Six M6 screws on a 58 mm circle pull a nylon sprocket's 14 mm web against a metal hub. Friction at the hub's face has to carry 40 N m at peak, taking a coefficient of 0.15. Nylon creeps under small screw heads, so something must spread their force over the web's outer face. The hub's 39.9 mm barrel sticks out through the middle by 14 mm, and the face is flat out to 126 mm in diameter. The hub's flange behind the web is 74 mm across. Mud and water get in. The yearly need is 60.

Friction needs 40 / (0.029 x 0.15) = 9.2 kN in all, or 1.5 kN a screw. Under a bare M6 head, with 44 mm² on the nylon, that is 35 MPa held for years. A ring under all six heads offers about 2,780 mm² and brings it down to 3.3 MPa.

Its outside is 74 mm, the same as the flange behind, so the web is squeezed between equal faces and not bent. The 41 mm hole clears the barrel, which already centres the sprocket. Six holes of 6.6 mm pass the screws and leave at least 4.7 mm of metal to either edge.

The ring is flat, so it is laser-cut from 4 mm mild steel, stiff enough to carry the load between the screws. Zinc plating keeps rust off.

The model, in CadQuery:

```python
"""Clamp ring. Spreads the force of the hub's screws over the nylon web."""

import cadquery as cq

CLEAR = {3: 3.4, 4: 4.5, 5: 5.5, 6: 6.6, 8: 9}  # ISO 273
HUB_D = 40
HUB_FLANGE = 74
HUB_PCD = 58
CLAMP_RING_T = 4


clamp = (
    cq.Workplane("XY")
    .circle(HUB_FLANGE / 2)
    .circle(HUB_D / 2 + 0.5)
    .extrude(CLAMP_RING_T)
    .faces(">Z")
    .workplane(origin=(0, 0, CLAMP_RING_T))
    .polarArray(HUB_PCD / 2, 30, 360, 6)
    .hole(CLEAR[6])
)

result = clamp
```
